A modular acetal belt needs support along its middle as it rounds a 90° bend of 825 mm radius to the right. The deck, on which the belt slides, is height 0.

- Cross bars with 14 mm necks, axes at -25, cross the strip's line at 17.25, 35.75, 45, 54.25 and 72.75°, and 50 mm outside each end of the arc. The grooves at the necks are 12.4 mm wide, and 16 mm outside the arc.
- Steel bars begin below -50.
- The next supports, strips that also lift out by hand, end 129 mm from the arc's ends at 20 °C. At 60 °C they come within 119 mm.
- The belt drags the strip along the travel, at up to 0.35 m/s, wet or dry.
- Cleaners take it out by hand, without tools, and refit it.
- It warms from 20 to 60 °C in the wash.
- One per machine, 60 a year.

UHMW-PE slides well on acetal and needs no grease. The strip is 12 mm wide, to fit the grooves, and 38 mm high. Cut from plate as an arc, so thin a piece would waste most of the sheet. A straight blank is therefore bent hot over a form, and its edges are routed to size.

At each neck an L-shaped slot lets the strip drop on and slide 15 mm along the travel. A toe then lies under the neck, and the belt's drag keeps it there. To come out, the strip is pushed back 15 mm, so its end reaches 128 mm past the arc, 1 mm short of the next support at 20 °C. If they are warmer, that support comes out first. 18 mm of plastic remains above the slots.

At 45° the slot narrows to 13.7 mm before a 14.5 mm round seat, so it snaps over the neck and fixes the strip at its middle. Each half then grows about 761 mm × 0.18/1,000 × 40 = 5.5 mm in the wash. The other slots leave 6 mm for this. The strip ends 113 mm past the arc, with 3 mm lead-ins for the belt.

The model, in CadQuery:

```python
"""Curve carry strip."""

import math

import cadquery as cq

CURVE_R = 825  # belt centre line; its inner edge is at 2.2 belt widths
CURVE_ANGLE = 90
CURVE_LEAD = 105  # straight at each end of the curve section
HALF_W = 175  # centre line to the outer face of a side
SPACER_ZS = (-25, -60)
CURVE_SPACERS = [CURVE_ANGLE / 2 + k * 18.5 for k in (-1.5, -0.5, 0.5, 1.5)]
LEAD_X = 50  # from each end of the arc to the spacer outside it
NECK_D = 14  # necks of the spacers, which are the cross bars under the strip
STRIP_W = 12
STRIP_H = 38
SEAT_PLAY = 0.4
LEAD_IN = 3
SEAT_Z = SPACER_ZS[0] + NECK_D / 2  # floor of an upper spacer's groove
BAYONET_H, TOE_REACH = NECK_D + SEAT_PLAY, 8  # the toes reach past the middle of the spacers, hot or cold
CATCH_D, CATCH_THROAT = 14.5, NECK_D - 0.3  # one toe of each strip springs over its spacer, under a push of about 60 N
TRACK_LEAD = CURVE_LEAD + 8  # straight at each end of the strip
TRACK_GROWTH = 6
TRACK_ROOM = NECK_D / 2 + TRACK_GROWTH
TRACK_SLOT_LEN = 56


def radial(angle, run=0):
    """The side view at a station, for a piece whose origin is the curve's centre; its x points along the carry run."""
    c, s = math.cos(math.radians(angle)), math.sin(math.radians(angle))
    origin = (CURVE_R * s + run * c, CURVE_R * c - run * s, 0)
    return cq.Workplane(cq.Plane(origin=origin, xDir=(c, -s, 0), normal=(-s, -c, 0)))


LEAD_STATIONS = [(0, -LEAD_X), (CURVE_ANGLE, LEAD_X)]
UPPER_STATIONS = [LEAD_STATIONS[0], *((a, 0) for a in CURVE_SPACERS), LEAD_STATIONS[1]]


def bayonet(station, back, front, height=BAYONET_H):
    """An L-shaped slot about an upper spacer. A strip is dropped on and pushed along the travel; the belt's drag keeps its toe under the spacer."""
    return (
        radial(*station)
        .polyline([
            (-back, SEAT_Z),
            (front, SEAT_Z),
            (front, SEAT_Z - STRIP_H),
            (TOE_REACH, SEAT_Z - STRIP_H),
            (TOE_REACH, SEAT_Z - height),
            (-back, SEAT_Z - height),
        ])
        .close()
        .extrude(HALF_W, both=True)
    )


def catch(station, front):
    """The slot that locates a strip: a narrow throat, and a round seat behind it that takes the belt's drag."""
    seat = radial(*station).center(0, SPACER_ZS[0]).circle(CATCH_D / 2).extrude(HALF_W, both=True)
    return bayonet(station, 0, front, CATCH_THROAT).union(seat)


r_in, r_out = CURVE_R - STRIP_W / 2, CURVE_R + STRIP_W / 2
mid = math.sqrt(0.5)

result = (
    cq.Workplane("XY")
    .moveTo(-TRACK_LEAD, r_in)
    .lineTo(0, r_in)
    .threePointArc((r_in * mid, r_in * mid), (r_in, 0))
    .lineTo(r_in, -TRACK_LEAD)
    .lineTo(r_out, -TRACK_LEAD)
    .lineTo(r_out, 0)
    .threePointArc((r_out * mid, r_out * mid), (0, r_out))
    .lineTo(-TRACK_LEAD, r_out)
    .close()
    .extrude(-STRIP_H)
    .faces(">Z")
    .edges("<X or <Y")
    .chamfer(LEAD_IN)  # lead-ins
)

result = result.cut(catch((CURVE_ANGLE / 2, 0), TRACK_SLOT_LEN))
for station in UPPER_STATIONS:
    result = result.cut(bayonet(station, TRACK_ROOM, TRACK_SLOT_LEN - TRACK_ROOM))
```
